The ram of a coil inserting machine pushes a stripper forward, but only after 290 mm of idle travel, and has to pull it home again. The part wanted links the two on the tool's axis.

Home position, measured forward from the rear face of the ram's nose:

- 0 to 25: the nose, with a 20 mm bore. It slides along the part, and turns round it in steps of 15 degrees while the stripper stands still.
- 315 to 435: two spacers with a 16 mm bore, which have to be clamped against the stripper. The nose pushes on them with 6 kN.
- 435: the stripper's rear face, with a pocket 16 across and 11 deep. It stands against the blade holder here and can't go further back. An M10 screw comes through from the front and reaches back to 429.
- Behind the nose: a square tube, 28.9 inside, for whatever catches it on the return.

If the stripper sticks, the drive pulls with up to 8 kN, where its torque limit is set. The spacers are changed in the field: the rear one, 40 long here, gives way to a shorter or longer one when the stator's stack height changes. 60 a year.

Pushing goes through the spacers, so this rod only guides the nose and pulls. It is round, because the nose turns on it, and is turned from C45.

The shank is 315 long: 25 for the nose and 290 of idle travel. It is ground to 19.95, for 0.05 mm of play in the nose. There it steps down to 15.95, and the shoulder backs the spacers.

The thin end is 130 long. It passes 120 mm of spacers and enters the stripper by 10. The pocket is 11 deep, so with these two the M10 screw clamps the spacers and the stripper doesn't bottom on the rod. Undoing that one screw frees them. Its thread is 20 deep.

A rear spacer more than 1 mm shorter can't go on alone: the stripper would bottom on the rod and the spacers would stay loose. A shorter thin end would let the screw clamp them, but the cap would then stop the nose before the ram is home, since the stripper can't go further back. So the spacers' designer is asked to supply each shorter spacer with a ring to go behind it, with a 16 mm bore and 19.9 outside, that makes it up to 40 again. The nose slides over the ring, and the rod and the M10 screw stay as they are. A longer spacer needs an M10 screw that is longer by the difference, which is asked for with the spacer, and the stripper then stands further forward at home by as much.

An M8 thread, 17 deep, in the rear end holds a cap wider than the nose's bore, which the nose catches on its way home.

The weakest section is round the M10 thread: 8,000 / 121 mm2 = 66 MPa. The M8 screw sees 8,000 / 36.6 = 219 MPa.

The part in build123d (millimetres):

```python
"""Stripper rod."""

from build123d import *

Z = Vector(0, 0, 1)
ADD = Mode.ADD
CUT = Mode.SUBTRACT


def spot(point, way=Z, across=None):
    """A place whose z points that way, and whose x points across."""
    return Location(Plane(point, x_dir=across, z_dir=way))


PITCH = {3: 0.5, 4: 0.7, 5: 0.8, 6: 1, 8: 1.25, 10: 1.5, 12: 1.75, 16: 2}
BLADE_Z = 80
HOLDER_L = 70
STRIPPER_Z = BLADE_Z + HOLDER_L
STRIPPER_TRAVEL = 210
SPACERS = (40, 80)
RAM_TRAVEL = 500
PICK_UP = RAM_TRAVEL - STRIPPER_TRAVEL  # the ram's lost motion before it meets the stripper
HOLLOW_Z = STRIPPER_Z - sum(SPACERS) - PICK_UP  # front of the hollow shaft's nose
ROD_Z, ROD_D = HOLLOW_Z - 25, 19.95
ROD_SHOULDER = STRIPPER_Z - sum(SPACERS) - ROD_Z


def sketch(corners):
    """A face through (x, y) or (x, y, radius) corners."""
    with BuildSketch(mode=Mode.PRIVATE) as face:
        Polygon(*[c[:2] for c in corners], align=None)
        for x, y, radius in (c for c in corners if len(c) > 2 and c[2]):
            fillet(face.vertices().sort_by_distance((x, y, 0))[0], radius)
    return face.sketch


def turned(profile, place=Location(), mode=ADD):
    """Revolves (radius, z) corners about the z axis of the place."""
    revolve(place * (Plane.XZ * sketch(profile)), Axis(place.position, place.z_axis.direction), mode=mode)


def barrel(d, start, end, edge=0.5, hole=0):
    """A round on the z axis with chamfered ends."""
    r = d / 2
    turned([(hole / 2, start), (r - edge, start), (r, start + edge), (r, end - edge), (r - edge, end), (hole / 2, end)])


def peg(d, points, way, length, mode=ADD):
    with Locations(*[spot(p, way) for p in points]):
        Cylinder(d / 2, length, align=(Align.CENTER, Align.CENTER, Align.MIN), mode=mode)


def drill(d, points, way, depth):
    peg(d, points, way, depth, CUT)


def tap(m, points, way, depth):
    """Blind threads, drilled three pitches deeper."""
    drill(m - PITCH[m], points, way, depth + 3 * PITCH[m])
    drill(m, points, way, depth)


end = STRIPPER_Z + 10 - ROD_Z
with BuildPart() as piece:
    barrel(ROD_D, 0, ROD_SHOULDER, 0.3)
    barrel(15.95, ROD_SHOULDER - 1, end)
    tap(10, [(0, 0, end)], -Z, 20)
    tap(8, [(0, 0, 0)], Z, 17)

result = piece.part
```
